Inside a column 147.6 mm wide and 87.6 mm deep, this piece rides on two vertical shafts and carries a 7 kg head, centred 231 mm in front of them, by way of a plate behind the column. From the lift screw's axis: ball bushes of 32 mm outside diameter stand 46 mm to each side, their circlips leaving 57.6 mm between; the bronze nut has a 28 mm spigot and a 48 mm flange below, with four M5 screws on a 38 mm circle. The rear plate's face lies 57 mm back and is reached only through two column slots, 36 to 52 mm to each side; it takes M6 screws 44 mm out, 18 mm above and below mid-height, and 4 mm dowels between them. A lock anvil bolts to the left face, 65.5 mm out, by two M4 screws 19.5 mm before and behind the axis, 6 mm above mid-height. Winding on a stop puts 3 kN through the nut. Yearly need: 300.

Bushes and nut must stay parallel or the lift binds, so all three seats are bored in one set-up in a single block of 6061. The circlips fix its height at 57.6 mm.

The body is 131 × 48 mm, which leaves 8 mm of wall before and behind each bush and 3.5 mm beside it. The nut enters from below with its flange under the block, so the head's weight presses the two together.

Two tongues, 12 mm wide, run out through the slots with 2 mm clearance each side. They stand the full height of the block because the head bends them in that direction: 70 N × 288 mm at the plate, shared by two sections of 12 × 57.6 mm, gives 1.5 MPa, and still under 2 MPa across the screw holes. Radii of 11 mm blend them into the body.

The M4 holes for the lock anvil end 3.5 mm clear of the bush's bore. Tongues and lock seat are tapped and reamed in a jig.

The model, in CadQuery:

```python
"""Lifting block."""

import cadquery as cq

DOWEL_D = 4
DOWEL_DEEP = 9
COLUMN_W = 150
COLUMN_D = 90
COLUMN_T = 1.2
SCREW_Y = COLUMN_D / 2
GUIDE_X = 46
LIFT_Z = 270
BLOCK_D, BLOCK_H, TONGUE_X, TONGUE_W, TONGUE_R, TONGUE_SCREW_Z = 48, 57.6, 44, 12, 11, 18
BUSH_D = 32
NUT_D = 28
NUT_PCD = 38
BRACKET_REAR = 102
PLATE_T = 8
TONGUE_DOWELS = [(-TONGUE_X, 0), (TONGUE_X, 0)]
ANVIL_Z = 268
ANVIL_GAP = 0.3
ANVIL_SCREWS = [(-19.5, 8), (19.5, 8)]
BLOCK_W = COLUMN_W - 2 * (COLUMN_T + ANVIL_GAP + PLATE_T)
PITCH = {3: 0.5, 4: 0.7, 5: 0.8, 6: 1, 8: 1.25}
CORE = {3: 2.5, 4: 3.3, 5: 4.2, 6: 5, 8: 6.8}


def seat(points, d, lead=0.5):
    """A fitting bore with its lead-in."""
    return points.cskHole(d, d + 2 * lead, 90)


def tap(points, m, depth):
    """A blind thread, drilled three pitches deeper."""
    return points.cboreHole(CORE[m], m, depth, depth + 3 * PITCH[m])


TONGUE_SCREWS = [(x, z) for x in (-TONGUE_X, TONGUE_X) for z in (-TONGUE_SCREW_Z, TONGUE_SCREW_Z)]
BLOCK_Z = LIFT_Z - BLOCK_H / 2

w, d, end = BLOCK_W / 2, BLOCK_D / 2, BRACKET_REAR - SCREW_Y
right = [(w, -d), (w, d), (TONGUE_X + TONGUE_W / 2, d), (TONGUE_X + TONGUE_W / 2, end), (TONGUE_X - TONGUE_W / 2, end), (TONGUE_X - TONGUE_W / 2, d)]
tongue_roots = cq.selectors.BoxSelector((-w + 1, d - 1, 0), (w - 1, d + 1, BLOCK_H))

block = (
    cq.Workplane("XY")
    .polyline(right + [(-x, y) for x, y in right[::-1]])
    .close()
    .extrude(BLOCK_H)
    .edges("|Z")
    .edges(tongue_roots)
    .fillet(TONGUE_R)
    .faces("<X or >X")
    .edges("|Z")
    .fillet(1)
)

top = block.faces(">Z").workplane(origin=(0, 0, 0))
block = seat(top.pushPoints([(-GUIDE_X, 0), (GUIDE_X, 0)]), BUSH_D)

bottom = block.faces("<Z").workplane(origin=(0, 0, 0))
block = seat(bottom.pushPoints([(0, 0)]), NUT_D)
bottom = block.faces("<Z").workplane(origin=(0, 0, 0))
block = tap(bottom.polarArray(NUT_PCD / 2, 45, 360, 4), 5, 12)

rear = block.faces(">Y").workplane(origin=(0, 0, BLOCK_H / 2))
block = tap(rear.pushPoints(TONGUE_SCREWS), 6, 14)
rear = block.faces(">Y").workplane(origin=(0, 0, BLOCK_H / 2))
block = rear.pushPoints(TONGUE_DOWELS).hole(DOWEL_D, DOWEL_DEEP)

side = block.faces("<X").workplane(origin=(0, 0, ANVIL_Z - BLOCK_Z))
block = tap(side.pushPoints(ANVIL_SCREWS), 4, 9.5)

result = block
```
